This part joins a robot's swivel caster to its chassis and carries a pack of cells, 80 × 61 × 27.5 mm, lying flat on top and centred 103 mm behind the axle. From a datum on the chassis underside below the middle of the axle, four M4 bolts come down at 17.5 mm to each side and 18 mm fore and aft, the chassis ends 65 mm back in a bend of 2.4 mm outside radius, and a pad 76 mm wide, from 71 to 143 mm back, has its top 42.2 mm up, with M4 caster bolts 21 mm to each side of the swivel axis and 11 mm ahead of and behind it, the axis being 122 mm back. The caster's wheel touches the floor 147 mm back and pushes up with 17 N at most, indoors; one is needed a year.

The chassis and the caster pad lie at different heights, so a single strip folded into a step connects them: a foot under the chassis, a riser and a shelf. It is laser-cut from 2.5 mm aluminium 5052-H32, 76 mm wide like the pad.

The caster's push acts 84 mm behind the line where the chassis's flat underside ends and the foot bears on it: 17 × 84 = 1,430 N mm. The section gives 76 × 2.5² / 6 = 79 mm³, so the stress is 18 MPa.

The cells lie over the caster bolts, so the heads must be flush. A 9 mm countersink around a 4.5 mm hole is 2.25 mm deep, which 2 mm sheet could not hold. These holes are drilled after folding.

The riser stands 0.5 mm off the chassis, so that the two bends do not touch. A lip 15.5 mm above the shelf stiffens the rear edge and stops the cells if they slide.

The model, in build123d:

```python
"""Tail bracket."""

from build123d import *

SIDES = (-1, 1)  # right, left
FREE_M4 = 4.5
SUNK_HEAD = 9
WHEEL_D = 127
AXLE_Z = WHEEL_D / 2
BLOCK_XS, BLOCK_BOLT_Y = (17.5, 78.5), 18  # two pillow blocks an axle
BLOCK_RISE = 8
BOX_L = 127
BOX_T = 1.2
BOX_FRONT = -62
BOX_REAR = BOX_FRONT + BOX_L
SPACER_T = 15
FLOOR_Z = AXLE_Z - BLOCK_RISE - SPACER_T
BOX_Z = FLOOR_Z - BOX_T
BLOCK_BOLTS = [(s * x, y) for x in BLOCK_XS for s in SIDES for y in (-BLOCK_BOLT_Y, BLOCK_BOLT_Y)]
TAIL_W, TAIL_T, TAIL_FRONT, TAIL_REAR, TAIL_GAP, SHELF_Z, TAIL_LIP_Z = 76, 2.5, -30, 143, 0.5, 84, 99.5
SWIVEL_Y = 122
CASTER_BOLTS = [(21 * a, SWIVEL_Y + 11 * b) for a in SIDES for b in SIDES]


def holes(points, d, plane=Plane.XY, depth=None):
    """Holes square to the plane: through all, or to a depth from it."""
    with Locations(plane):
        with Locations(*points):
            Hole(d / 2, depth)


def folded(plane, middle, thickness):
    """The section of a sheet along its middle line, bent to an inside radius of one thickness."""
    with BuildSketch(plane) as section:
        with BuildLine():
            FilletPolyline(*middle, radius=1.5 * thickness)
        trace(line_width=thickness)
    return section.sketch


def tail_line():
    """The tail bracket's middle line, (y, z) from its underside."""
    mid, under = TAIL_T / 2, BOX_Z - TAIL_T
    riser, shelf = BOX_REAR + TAIL_GAP + mid, SHELF_Z - mid - under
    return [(TAIL_FRONT, mid), (riser, mid), (riser, shelf), (TAIL_REAR - mid, shelf), (TAIL_REAR - mid, TAIL_LIP_Z - under)]


with BuildPart() as bracket:
    extrude(folded(Plane.YZ, tail_line(), TAIL_T), TAIL_W / 2, both=True)
    holes(BLOCK_BOLTS[:4], FREE_M4)
    with Locations(*[(*at, SHELF_Z - BOX_Z + TAIL_T) for at in CASTER_BOLTS]):
        CounterSinkHole(FREE_M4 / 2, SUNK_HEAD / 2, 2 * TAIL_T, 90)

result = bracket.part
```
